The open top of a stainless steel post on an outdoor robot must be closed for good, so that rain can't fill it. The post is a tube 20 mm outside with a 1.5 mm wall, and users slide 20 mm clamps over its end, so nothing may stand proud of the tube or scratch a hand. Forty are needed a year.

The plug is turned from bar in stainless steel 304, the metal of the post, so that it can be welded in and polished over with it.

A spigot 16.7 mm across and 8 mm long drops into the 17 mm tube with 0.3 mm of play and holds the plug straight while it is welded. The head is 2 mm thick and exactly 20 mm across, so clamps pass over it. A 0.5 mm chamfer takes the sharpness off its top edge. The same chamfer underneath leaves a small groove against the tube's end for the weld to fill, so that polishing doesn't take the whole bead away.

CAD program (CadQuery, mm):

```python
"""Post plug."""

import cadquery as cq

EDGE = 0.5  # lead-in chamfers
POST_WALL = 1.5
POST_D = 20
PLUG_T = 2
PLUG_L = 8

head = (
    cq.Workplane("XY", origin=(0, 0, PLUG_L))
    .circle(POST_D / 2)
    .extrude(PLUG_T)
    .edges("%CIRCLE")
    .chamfer(EDGE)
)

plug = (
    cq.Workplane("XY")
    .circle((POST_D - 2 * POST_WALL - 0.3) / 2)
    .extrude(PLUG_L)
    .faces("<Z")
    .edges()
    .chamfer(EDGE)
    .union(head)
)

result = plug
```
